- Shell for the right thigh of a standing robot, between knee and pelvis. A metal post inside carries the weight.
- Datum: axis of the 20 x 20 mm post; z from the table; front at -y.
- Knee below, top face at z = 272: a 30 mm square collar, 3 mm high, and M3 threads at y = ±29. The face is 91 mm wide, from 63 inward to 28 outward, and 116 deep, with cut corners.
- Pelvis above, underside at z = 366: a 30.6 mm square socket, 3 mm deep, and M3 screws at y = ±42 that reach 5 mm down.
- The pelvis's middle block lies 73 mm inward of the post, a power box 62 mm behind it, and the hanging hand 57 mm outward.
- From z = 351 up, the power box has a pad that comes to 53 mm behind the post; it begins 40 mm inward. A plate on the pelvis's front hangs 55 mm before the post, down to z = 347 at its inner end.
- The knee's screws are driven from above, before the pelvis goes on.
- Load: hands, and the clamping of the stack.
- 5 a year.

The outline starts as the knee's and leans inward as it rises, to 71 mm inside and 21 mm outside the post. That stays 2 mm clear of the pelvis's middle block. The front passes the pelvis's plate with 0.3 mm.

The back comes in to 51.5 mm behind the post at the top, which leaves 0.46 mm to the power box's pad at z = 351. With 52 mm at the top, only 0.04 mm would be left, where printed pieces need 0.3 mm.

It is a closed box of sintered PA12 with 3 mm floor and roof. The side walls are 4 mm, because a field sunk 1 mm into the front and seams 0.8 mm deep still have to leave 3 mm. A shallow V marks the outer side. It leans with the side and is 1 mm deep throughout, to leave 3 mm as well; if it deepened to 1.6 mm at the top, only 2.4 mm of wall would be left below the roof.

A square socket through the floor fits the knee's collar. A collar on the roof fits the pelvis, and the post passes it with 0.3 mm a side.

The lower screws sit at y = ±29 and the upper inserts at ±42. So 8 mm holes through the roof, straight above the lower screws, let the driver down without touching the inserts. A 20 x 56 mm window through floor and roof saves weight and lets the loose powder out.

CAD program (build123d, mm):

```python
"""Right thigh."""

import math
from collections import namedtuple
from functools import cache
from build123d import *

X, Y, Z = Vector(1, 0, 0), Vector(0, 1, 0), Vector(0, 0, 1)
UP = (Align.CENTER, Align.CENTER, Align.MIN)
DOWN = (Align.CENTER, Align.CENTER, Align.MAX)
CUT = Mode.SUBTRACT
Fixing = namedtuple("Fixing", "screw grip seats")
WALL = 3
FIT = 0.3  # play a side between printed pieces
SEAM = 0.8  # width and depth of a seam
M3_CLEAR = 3.4
M3_HEAD_ROOM = 6.4
INSERT_D = 4
INSERT_HOLE_L = 8
BOSS_D = 9
SMALL_INSERT_D = 3.5
SINK_D = 6.72  # ISO 10642 M3 head
POST_W = 20
COLLAR_W, COLLAR_H = 30, 3  # square spigot round the post, between two shells
ANKLE_Z = 97
HEM_Z = 53
KNEE_Z = 205
THIGH_Z = 272
PELVIS_Z = 366
LEG_CORNER = 9
SHIN_ROWS = [(HEM_Z, -59, 56, -76, 80, (26, 24), (30, 28), (14, 14)), (135, -58, 46, -72, 72, (20, 20), (24, 25), (14, 14)), (KNEE_Z, -60, 36, -64, 57, (16, 16), (17, 18), (12, 12))]
KNEE_ROWS = [SHIN_ROWS[-1], (THIGH_Z, -63, 28, -58, 58, (10, 9), (14, 11), (10, 10))]
THIGH_ROWS = [KNEE_ROWS[-1], (PELVIS_Z, -71, 21, -54, 51.5, (9, 8), (12, 9), (10, 10))]  # the back clears the power box's pad
THIGH_SEAMS = (THIGH_Z, 344)
THIGH_FIELD, THIGH_FIELD_R, THIGH_FIELD_DEEP = (-49, 7, 334), 16, 1  # sunk in the front, from the knee up: sides and top
THIGH_NOTCH, THIGH_NOTCH_X = [(-28, PELVIS_Z + 1), (3, 318), (26, PELVIS_Z + 1)], (19.93, 23.58)  # V on the outer side, 1 deep from tip to top
STACK_PITCH = {ANKLE_Z: 29, KNEE_Z: 42, THIGH_Z: 29, PELVIS_Z: 42}  # screws before and behind the post, staggered for the driver
STACK_WINDOW, DRIVER_HOLE = (-40, 20, 56), 8  # x, width and length of the window


def stack_fix(z):
    """The two screws that hold a leg shell on the one below it"""
    return Fixing("Cap screw M3x8", WALL, [Pos(0, y, z + WALL) for y in (-STACK_PITCH[z], STACK_PITCH[z])])


def inset(points, d):
    """The corners of an outline, moved so that each side lies d further in."""
    turn = math.copysign(1, sum(a[0] * b[1] - a[1] * b[0] for a, b in zip(points, points[1:] + points[:1])))
    moved = []
    for a, b, c in zip(points[-1:] + points[:-1], points, points[1:] + points[:1]):
        u, v = (Vector(b) - Vector(a)).normalized(), (Vector(c) - Vector(b)).normalized()
        k = turn * d / (1 + u.dot(v))
        moved.append((b[0] - k * (u.Y + v.Y), b[1] + k * (u.X + v.X)))
    return moved


def outline(plane, points, radius=0, wall=0):
    """A sketch of a polygon with round corners, or of the room inside it."""
    with BuildSketch(plane) as sketch:
        with BuildLine():
            Polyline(*inset(list(points), wall), close=True)
        make_face()
        if radius > wall:
            fillet(sketch.vertices(), radius - wall)
    return sketch.sketch


def rectangle(u0, u1, v0, v1):
    return [(u0, v0), (u1, v0), (u1, v1), (u0, v1)]


def plane_x(x):
    """Across x: the sketch's axes are y and z."""
    return Plane.YZ.offset(x)


def plane_y(y):
    """Across y: the sketch's axes are x and z."""
    return Plane.XZ.offset(-y)


def plane_z(z):
    return Plane.XY.offset(z)


def block(xs, ys, zs, mode=Mode.ADD):
    with Locations((sum(xs) / 2, sum(ys) / 2, sum(zs) / 2)):
        Box(*(abs(b - a) for a, b in (xs, ys, zs)), mode=mode)


def rods(places, d, z0, z1, mode=Mode.ADD):
    """A boss or a bore along the z of each place."""
    with Locations(*(place * Pos(0, 0, min(z0, z1)) for place in places)):
        Cylinder(d / 2, abs(z1 - z0), align=UP, mode=mode)


def placed(place, fix):
    return fix._replace(seats=[place * seat for seat in fix.seats])


def mouths(fix):
    """Where the screws of a fixing enter their threads."""
    return [seat * Pos(0, 0, -fix.grip) for seat in fix.seats]


def screw_holes(fix, head_room=0, d=M3_CLEAR):
    rods(fix.seats, d, 0, -fix.grip, CUT)
    if head_room:
        rods(fix.seats, M3_HEAD_ROOM, 0, head_room, CUT)
    if fix.screw.startswith("Countersunk"):
        with Locations(*fix.seats):
            Cone(M3_CLEAR / 2, SINK_D / 2, (SINK_D - M3_CLEAR) / 2, align=DOWN, mode=CUT)


def insert_bosses(fix, length=INSERT_HOLE_L + 2, d=BOSS_D):
    rods(mouths(fix), d, 0, -length)


def insert_holes(fix, depth=INSERT_HOLE_L):
    rods(mouths(fix), SMALL_INSERT_D if "M2.5" in fix.screw else INSERT_D, 0, -depth, CUT)


def leg_outline(rows, z, wall=0):
    """The section of a leg shell at the height z."""
    low, high = next((a, b) for a, b in zip(rows, rows[1:]) if z <= b[0])
    share = (z - low[0]) / (high[0] - low[0])
    corners = []
    for _, x0, x1, y0, y1, (a, b), (c, d), (e, f) in (low, high):
        corners.append([(x0, y0 + b), (x0 + a, y0), (x1 - c, y0), (x1, y0 + d), (x1, y1 - f), (x1 - e, y1), (x0 + e, y1), (x0, y1 - f)])
    return outline(plane_z(z), [(p[0] + share * (q[0] - p[0]), p[1] + share * (q[1] - p[1])) for p, q in zip(*corners)], LEG_CORNER, wall)


def leg_seam(rows, z):
    with BuildPart() as groove:
        extrude(leg_outline(rows, z, -1), SEAM, Z)
        extrude(leg_outline(rows, z, SEAM), SEAM, Z, mode=CUT)
    return groove.part


def leg_top(z):
    """Spigot and inserts for the shell above."""
    loft([outline(plane_z(z + h), rectangle(-COLLAR_W / 2, COLLAR_W / 2, -COLLAR_W / 2, COLLAR_W / 2), wall=d) for h, d in ((0, 0), (COLLAR_H - 1, 0), (COLLAR_H, 1))], ruled=True)
    insert_bosses(stack_fix(z))
    insert_holes(stack_fix(z))
    block(*[(-POST_W / 2 - FIT, POST_W / 2 + FIT)] * 2, (z - 2 * WALL, z + COLLAR_H), CUT)


def leg_floor(z, x=0, y=0):
    """Socket and screw holes for the shell below."""
    half = COLLAR_W / 2 + FIT
    block((x - half, x + half), (y - half, y + half), (z, z + WALL), CUT)
    screw_holes(placed(Pos(x, y), stack_fix(z)))


def leg_windows(z0, z1):
    """Lightens the bulkheads, lets the powder out and the driver in."""
    rods(stack_fix(z0).seats, DRIVER_HOLE, 0, z1 - z0, CUT)
    x, width, length = STACK_WINDOW
    extrude(outline(plane_z(z0), rectangle(x - width / 2, x + width / 2, -length / 2, length / 2), 8), z1 - z0, Z, mode=CUT)


@cache
def make_left_thigh():
    with BuildPart() as thigh:
        loft([leg_outline(THIGH_ROWS, z) for z in (THIGH_Z, PELVIS_Z)], ruled=True)
        loft([leg_outline(THIGH_ROWS, z, WALL + 1) for z in (THIGH_Z + WALL, PELVIS_Z - WALL)], ruled=True, mode=CUT)
        with BuildPart(mode=CUT):
            extrude(outline(plane_x(0), THIGH_NOTCH), 40, X)
            extrude(outline(plane_y(-40), [(THIGH_NOTCH_X[0], PELVIS_Z + 1), (THIGH_NOTCH_X[1], THIGH_NOTCH[1][1]), (0, THIGH_NOTCH[1][1]), (0, PELVIS_Z + 1)]), 80, Y, mode=CUT)
        with BuildPart(mode=CUT):
            extrude(outline(plane_y(0), rectangle(*THIGH_FIELD[:2], KNEE_Z, THIGH_FIELD[2]), THIGH_FIELD_R), 70, -Y)
            loft([leg_outline(THIGH_ROWS, z, THIGH_FIELD_DEEP) for z in (THIGH_Z, PELVIS_Z)], ruled=True, mode=CUT)
        for z in THIGH_SEAMS:
            add(leg_seam(THIGH_ROWS, z), mode=CUT)
        leg_floor(THIGH_Z)
        leg_top(PELVIS_Z)
        leg_windows(THIGH_Z, PELVIS_Z)
    return thigh.part


piece = make_left_thigh()

with BuildPart() as other:
    mirror(piece, about=Plane.YZ)

result = other.part
```
